- Passes a spring's force to the O-ring that seals a pipette's piston, so that the ring can't shift when the piston reverses.
- Datum: the O-ring's upper face, height 0, upward on the piston's axis.
- O-ring: 8 mm inside, 1.5 mm cord, lying in a 10.5 mm bore.
- Bore above it: 10.5 mm up to height 1.3, widening to 11.3 mm at 2.3, then slowly to 11.8 mm.
- Piston: 8 mm, polished, sliding 27.2 mm through the part at 12 mm/s.
- Spring: 9.6 mm inside, 11.1 mm outside, its lower end at height 4, pressing with 6.9 N all the time. All of this must reach the O-ring.
- Meets sample vapour, and steam at 121 °C for 20 minutes with the spring in place.
- 10,000 a year.

Steam, vapour and a spring that never lets go decide the material. PVDF stands the steam, the load and most vapours; polypropylene would be softer at 121 °C while still under load. The ring is injection moulded.

It has two diameters because the spring is wider than the seal's bore. The nose, 10.35 mm across, enters the 10.5 mm bore and covers the O-ring. The spring's wire is centred on 10.35 mm, so on the nose alone it would stand on the edge. A flange of 11.1 mm, 1.2 mm thick, supports the wire's full width.

The flange starts at height 2.8, where the bore has already opened to 11.3 mm. It therefore touches nothing below, and the whole 6.9 N goes into the O-ring.

The hole is 8.15 mm at the nose, 0.075 mm clear of the piston all round. Hole and outside both widen toward the spring's face, where the mould parts, so the outer parting line lies away from the seal. The hole's core meets the other half of the mould at the nose, beside the O-ring and the polished piston, so the drawing must forbid flash on that edge.

CAD program (FreeCAD, mm):

```python
"""Seal retainer."""

import FreeCAD as App
import Part
from FreeCAD import Vector

SEAL_BORE = 10.5
RETAINER_H = 4
PISTON_D = 8


def profile(*points):
    """Half a section through a round piece, from (diameter, z)."""
    corners = [Vector(d / 2, 0, z) for d, z in points]
    return Part.Face(Part.makePolygon(corners + corners[:1]))


nose = RETAINER_H - 1.2
retainer = profile(
    (PISTON_D + 0.15, 0),
    (SEAL_BORE - 0.15, 0),
    (SEAL_BORE - 0.1, nose),
    (11.1, nose),
    (11.13, RETAINER_H),
    (PISTON_D + 0.23, RETAINER_H),
).revolve(Vector(0, 0, 0), Vector(0, 0, 1), 360)

result = retainer
Part.show(result)
```
